This arm joins a hip exoskeleton's flexion drive to the hinge of its thigh strut. Heights run outward from the output bearing's face; "down" is along the arm.

- Output: pilot 10 mm, 2.5 high; three 4 mm pins at radius 9, 3 high, one straight down; six M3 threads at radius 12, midway between 60° steps from that pin. The arm must clamp the bearing's inner ring (30 mm bore) and carry a code ring of 33 mm bore.
- Fixed drum: 88 mm diameter, face at -2. Stop blocks on it, up to 1.4 high, await a lug 5 wide at radius 28, straight down.
- Hinge axis: crosswise, 53 down, height 0.5. Two knuckles, 12 wide and 12 in diameter, 18 apart, with 0.15 mm shims on each side. An M4 × 40 screw clamps them with 4.5 kN. The leaf's shoulders, 7.1 from the axis, must stop at 30° inward and 15° outward.
- A cap hooks under edges at height 3.5: 32 up, and 24 down at 23 each side.
- Loads: 12 N m about the drive; 26 N sideways, 327 down.
- 40 a year.

The side force decides the plate. Where it leaves the clamping boss, 26 N × 0.31 m = 8.1 N m bends a section about 43 mm wide. At 3 mm thickness that gives some 125 MPa, comfortable for 7075, so the arm is milled from solid.

A boss just under 33 mm in diameter presses on the bearing's inner ring and centres the code ring. A 5 mm square lug meets the stops. Screw heads sink into separate counterbores, which keep the plate whole between them.

The plate steps down to the 12 mm deep fork only at 45 mm, 1 mm outside the drum. The fork's slots are 12.34 mm wide. Their floors lie far enough back that the cutter's 2.2 mm corners clear the knuckles. The screw's head sinks into one ear, and its end has 6.3 mm of thread in the other. Two bevels on the fork's end lie flat on the leaf's shoulders at 30° and 15°.

Above the boss, only a tail 6 mm wide and 1.2 mm thick remains, for the cap.

The part in CadQuery (millimetres):

```python
"""Thigh arm. From the drive's axis x points down along the arm; z is the height outward from the output bearing's face."""

import math
import cadquery as cq

HINGE_DROP = 53                 # strut hinge below the flexion axis
FIT = (-30, 15)                 # the strut hinge is set to the wearer's hips, inward and outward, and then clamped
MODULE = 0.4
SUN_TEETH, PLANET_TEETH, PLANETS = 18, 27, 3
PLANET_R = MODULE * (SUN_TEETH + PLANET_TEETH) / 2
PIN_HOLE_D = 4.03
INNER_SHOULDER_D = 33
PILOT_D = 10
OUTPUT_SCREW_R, OUTPUT_SCREWS = 12, 6
M3_CLEAR = 3.4
PLATE_Z, HEAD_Z = 3.5, 2.5      # underside of the plate, and the seat of the output screws' heads
HEAD_D, BOSS_FACE_D = 6.1, INNER_SHOULDER_D - 0.04
STOP_R, STOP_W, STOP_Z = 28, 5, -1.5                 # the square stop lug
ARM_T, ARM_R, ARM_W, ARM_FLARE = 3, 17.5, 46, 24
TAIL_W, TAIL_L, TAIL_T, TAIL_STEP_X = 6, 32, 1.2, -4                               # the arm is thin behind its axis, where its tail carries the cap's upper barb
KNUCKLE_T, KNUCKLE_W, KNUCKLE_PITCH, KNUCKLE_PLAY = 12, 12, 18, 0.02               # the leaf has two knuckles
STEP_X, STEP_Z, EAR_X = 37, 1.5, 45                  # the arm thickens in two steps toward its fork
ARM_TOP = PLATE_Z + ARM_T
HINGE_Z = ARM_TOP - KNUCKLE_T / 2
CLAMP_D = 4
CLAMP_HOLE_D = 4.3
CLAMP_HEAD_D = 7.5
CLAMP_HEAD_H = 4.5
SHIM_T = 0.15
FORK_W = KNUCKLE_W + 2 * (SHIM_T + KNUCKLE_PLAY)
SHOULDER = 7.1                  # from the hinge to the leaf's shoulders, on which the fork's bevels lie flat at each end of the setting
OUTER_CORNER, INNER_CORNER = 2.5, 2.2


def output_face(part_top):
    """What the output flange asks of a piece: pilot bore, pin holes, and screw holes with a counterbore each, so that the plate stays whole between them."""
    pilot = (
        cq.Workplane("XZ")
        .polyline([(0, 0), (PILOT_D / 2 + 0.3, 0), (PILOT_D / 2, 0.3), (PILOT_D / 2, part_top), (0, part_top)])
        .close()
        .revolve(360, (0, 0), (0, 1))
    )
    pins = cq.Workplane("XY").polarArray(PLANET_R, 0, 360, PLANETS).circle(PIN_HOLE_D / 2).extrude(part_top)
    screws = (
        cq.Workplane("XY")
        .polarArray(OUTPUT_SCREW_R, 180 / OUTPUT_SCREWS, 360, OUTPUT_SCREWS)
        .circle(M3_CLEAR / 2)
        .extrude(part_top)
    )
    heads = (
        cq.Workplane("XY", origin=(0, 0, HEAD_Z))
        .polarArray(OUTPUT_SCREW_R, 180 / OUTPUT_SCREWS, 360, OUTPUT_SCREWS)
        .circle(HEAD_D / 2)
        .extrude(part_top - HEAD_Z)
    )
    return pilot.union(pins).union(screws).union(heads)


def boss_and_lug():
    """The boss that clamps the output bearing, and the lug that meets the stops."""
    boss = cq.Workplane("XY").circle(BOSS_FACE_D / 2).extrude(PLATE_Z)
    lug = cq.Workplane("XY", origin=(STOP_R, 0, STOP_Z)).rect(STOP_W, STOP_W).extrude(PLATE_Z - STOP_Z)
    return boss.union(lug)


KNUCKLE_END = HINGE_DROP + KNUCKLE_T / 2
FORK_X = HINGE_DROP - KNUCKLE_T / 2 - INNER_CORNER - 0.5
EAR_LOW = ARM_TOP - KNUCKLE_T


def corners_at(face, points):
    return [v for v in face.Vertices() if any(math.dist((v.X, abs(v.Y)), p) < 0.01 for p in points)]


def arm_outline():
    ear, tongue = (KNUCKLE_PITCH + FORK_W) / 2, (KNUCKLE_PITCH - FORK_W) / 2
    upper = [(-TAIL_L, TAIL_W / 2), (-ARM_R - 1, TAIL_W / 2), (-ARM_R * 0.6, ARM_R), (ARM_FLARE, ARM_W / 2), (KNUCKLE_END, ARM_W / 2),
             (KNUCKLE_END, ear), (FORK_X, ear), (FORK_X, tongue), (KNUCKLE_END, tongue)]
    points = [(x, -y) for x, y in upper] + upper[::-1]
    face = cq.Face.makeFromWires(cq.Wire.makePolygon([cq.Vector(x, y, 0) for x, y in points], close=True))
    for corners, radius in (
        (upper[2:4], ARM_R * 0.7),
        (upper[1:2], ARM_R * 0.3),
        (upper[4:5], OUTER_CORNER),
        (upper[6:8], INNER_CORNER),
        ([upper[0], upper[5], upper[8]], 0.5),
    ):
        face = face.fillet2D(radius, corners_at(face, corners))
    return cq.Sketch().face(face.outerWire())


def bevel_of(angle):
    """How much of the fork's height a bevel takes at its end, so that it lies flat on the leaf's shoulder at that setting."""
    slope = math.radians(abs(angle))
    return KNUCKLE_T / 2 - (SHOULDER - KNUCKLE_T / 2 * math.cos(slope)) / math.sin(slope)


(inward, inward_w), (outward, outward_w) = ((bevel_of(angle), bevel_of(angle) * math.tan(math.radians(abs(angle)))) for angle in FIT)
side = (
    cq.Workplane("XZ")
    .polyline([
        (-TAIL_L, PLATE_Z), (STEP_X, PLATE_Z), (STEP_X, STEP_Z), (EAR_X, STEP_Z), (EAR_X, EAR_LOW),
        (KNUCKLE_END - inward_w, EAR_LOW), (KNUCKLE_END, EAR_LOW + inward),
        (KNUCKLE_END, ARM_TOP - outward), (KNUCKLE_END - outward_w, ARM_TOP),
        (TAIL_STEP_X, ARM_TOP), (TAIL_STEP_X, PLATE_Z + TAIL_T), (-TAIL_L, PLATE_Z + TAIL_T),
    ])
    .close()
    .extrude(ARM_W, both=True)
)
arm = (
    cq.Workplane("XY", origin=(0, 0, EAR_LOW))
    .placeSketch(arm_outline())
    .extrude(KNUCKLE_T)
    .intersect(side)
    .union(boss_and_lug())
    .cut(output_face(ARM_TOP))
)
arm = (
    arm.copyWorkplane(cq.Workplane("XZ", origin=(0, -ARM_W / 2, 0)))      # the clamp screw is threaded into the far ear
    .pushPoints([(HINGE_DROP, HINGE_Z)])
    .cboreHole(CLAMP_HOLE_D, CLAMP_HEAD_D, CLAMP_HEAD_H, (ARM_W + KNUCKLE_PITCH) / 2)
    .pushPoints([(HINGE_DROP, HINGE_Z)])
    .hole(CLAMP_D, ARM_W)
)

result = arm
```
